Design the air cap for the front of an airbrush, 200,000 a year. Its rear face seats on a shoulder of the nose, the datum; ahead of that lie a 5 x 0.8 mm O-ring on a 5.3 mm root, 1.1 wide, and an M6 x 0.5 thread from 1.1 to 3.4. Air at up to 3.5 bar leaves the nose at 3.4 and must flow out round a paint nozzle that is 2.8 mm across up to 5.8, 2.2 up to 7.0, and then narrows from 1.6 at 7.3 to 0.6 at its tip, 9.5 ahead. The flow at 1.7 bar must stay under 12 L/min. A needle guard with an M4 x 0.5 thread screws onto the cap's front and seats 6.4 ahead of the datum. Users take the cap off with their fingers.

Free-cutting brass is turned from bar and chromed. The rear thread, seal bore and orifice are cut in one chucking, so that the orifice runs true to the nozzle.

The cap is 9.3 mm long, which leaves the nozzle's tip 0.2 mm proud. Its 1.05 mm orifice has a short land, and at the land's rear edge the nozzle is 0.80 mm across. The ring there is π/4 × (1.05² − 0.80²) = 0.36 mm², which passes about 9 L/min at 1.7 bar. The 2.4 mm throat behind it is wider than the nozzle, so this ring sets the flow.

The 6.55 mm mouth squeezes the O-ring by about a fifth, and a small cone leads the ring in. About four turns of the M6 thread engage. A knurled band, 8.5 mm across, gives the fingers a grip near the rear, and an M4 thread with a relief carries the guard.

The part in CadQuery (millimetres):

```python
"""Nozzle cap. Z runs rearward from its front face; its rear face, the datum, lies at z = 9.3."""

from math import radians, tan
import cadquery as cq


def rise(d, z, edge=0.2):
    """The chamfered front end of a diameter."""
    return [(d - 2 * edge, z), (d, z + edge)]


def fall(d, z, edge=0.2):
    """The chamfered rear end of a diameter."""
    return [(d, z - edge), (d - 2 * edge, z)]


def band(d, start, end, edge=0.2):
    """A diameter that is chamfered at both ends."""
    return rise(d, start, edge) + fall(d, end, edge)


def bore(d, depth, point=0):
    """A hole's diameter, depth and point: the drill's angle, 0 for a flat floor."""
    return d, depth, point


def lead_in(d, depth=0, ease=0.3):
    """The cone that eases an O-ring or a spigot into a bore, whose mouth lies at that depth."""
    return bore(d + ease, depth, 60)


FINE = 0.5  # pitch of the fine threads
LEAD = 0.35  # chamfer that starts a fine thread
KNURL_DEPTH = 0.25  # of the straight knurl on every grip
JOINT_D = 6
JOINT_MOUTH_D = 6.55
JOINT_MOUTH = bore(JOINT_MOUTH_D, 1.3)
CAP_SHOULDER, AIR_ORIFICE = 2.9, 1.05
CAP_L = CAP_SHOULDER + 6.4
CAP_THREAD_D, CAP_THREAD_END = 4, CAP_SHOULDER - 1
CAP_RELIEF_D = 3.3
CAP_KNURL_D, CAP_KNURL_START, CAP_KNURL_END, CAP_KNURL_TEETH = 8.5, CAP_L - 2.4, CAP_L - 0.7, 24
CAP_RIM_D = 7.7
CAP_FRONT = [*rise(CAP_THREAD_D, 0, LEAD), (CAP_THREAD_D, CAP_THREAD_END),
             (CAP_RELIEF_D, CAP_THREAD_END), (CAP_RELIEF_D, CAP_SHOULDER), *rise(6.4, CAP_SHOULDER, 0.1),
             (7.6, CAP_KNURL_START), *band(CAP_KNURL_D, CAP_KNURL_START, CAP_KNURL_END)]
CAP_REAR = [(CAP_RIM_D, CAP_KNURL_END), *fall(CAP_RIM_D, CAP_L, 0.1)]
CAP_TAP = bore(JOINT_D, 4.2)  # an inside thread, plain at its major diameter
CAP_CORE, CAP_THROAT = bore(JOINT_D - FINE, 5.3, 118), bore(2.4, CAP_L - 0.65, 118)


def turned(outline):
    """The solid that an outline of diameters and heights sweeps about Z."""
    points = [(d / 2, z) for d, z in outline]
    return cq.Workplane("XZ").polyline(points).close().revolve(360, (0, 0, 0), (0, 1, 0))


def drill(body, length, *bores):
    """Sinks holes on the axis into the rear face of a turned piece."""
    for d, depth, point in bores:
        floor = length - depth
        tip = d / 2 / tan(radians(point / 2)) if point else 0
        body = body.cut(turned([(0, length + 0.2), (d, length + 0.2), (d, floor), (0, floor - tip)]))
    return body


def knurl(body, d, start, end, teeth):
    """Flutes a grip of a turned piece."""
    flutes = (
        cq.Workplane("XY", origin=(0, 0, start))
        .polarArray(d / 2, 0, 360, teeth)
        .polygon(4, 2 * KNURL_DEPTH)
        .extrude(end - start)
    )
    return body.cut(flutes)


cap = turned([(0, 0), *CAP_FRONT, *CAP_REAR, (0, CAP_L)])
cap = drill(cap, CAP_L, JOINT_MOUTH, CAP_TAP, CAP_CORE, CAP_THROAT, bore(AIR_ORIFICE, CAP_L), lead_in(JOINT_MOUTH_D))
cap = knurl(cap, CAP_KNURL_D, CAP_KNURL_START, CAP_KNURL_END, CAP_KNURL_TEETH)

result = cap
```
